A forklift's fork frame tilts about a cross shaft and also slides along it. X is measured from the truck's centre.

- Two bronze bushes, x ±171 to ±203, support the shaft in the carriage cheeks, which are centred at x ±193; it turns in them by 6°.
- Two tilt arms, centred at x ±158, must turn with it. Each has a 60.05 mm eye and an M10 set screw from above.
- Two fork uprights with bronze bushes slide on it: x ±266 to ±301 at mid-position, travelling 60 mm each way.
- All bushes are made for a 60 mm shaft.
- Each upright bears on it with up to 15 kN.
- The shaft is pushed in from one side at assembly, through every bush.
- Ends within x ±380. Greased, dusty indoor air; 120 a year.

Sliding bushes need a hard, smooth surface from x = 171 to 361 on each side, about half the length in all, so I start from hardened, ground and chromed bar. It is bought finished at 60 mm and sawn to length.

The length is 730 mm. At full shift an upright reaches x = 361, and the shaft ends at 365, so its bush always has full support.

That position is also the worst for bending. The upright's centre is then 150 mm outside the cheek's, and 15 kN gives 2.26 kN·m. A 60 mm shaft has a modulus of 21,200 mm³, hence about 106 MPa.

Two dimples, 10.5 mm wide and 4.5 mm deep, receive the set screws at x = ±158. They lock the shaft to the arms both in turning and endways, and keep burrs below the surface. Chamfers of 1 mm protect the bronze when the shaft is pushed in.

The model, in FreeCAD:

```python
"""Tilt shaft."""

import FreeCAD as App
import Part
from FreeCAD import Vector

SHAFT_D = 60
SHAFT_L = 730
ARM_MID = 158
CHAMFER = 1
SIDES = (1, -1)


def drill(x, depth, d):
    """A blind hole down from the top of the shaft, with the drill's point."""
    floor = SHAFT_D / 2 - depth
    point = 0.3 * d
    bore = Part.makeCylinder(d / 2, depth + 1, Vector(x, 0, floor))
    tip = Part.makeCone(0, d / 2, point, Vector(x, 0, floor - point))
    return bore.fuse(tip)


end, radius = SHAFT_L / 2, SHAFT_D / 2
profile = Part.makePolygon([
    Vector(-end, 0, 0),
    Vector(end, 0, 0),
    Vector(end, radius - CHAMFER, 0),
    Vector(end - CHAMFER, radius, 0),
    Vector(-end + CHAMFER, radius, 0),
    Vector(-end, radius - CHAMFER, 0),
    Vector(-end, 0, 0),
])
shaft = Part.Face(profile).revolve(Vector(0, 0, 0), Vector(1, 0, 0), 360)

shaft = shaft.cut([drill(side * ARM_MID, 4.5, 10.5) for side in SIDES])  # for the set screws

result = shaft.removeSplitter()
Part.show(result)
```
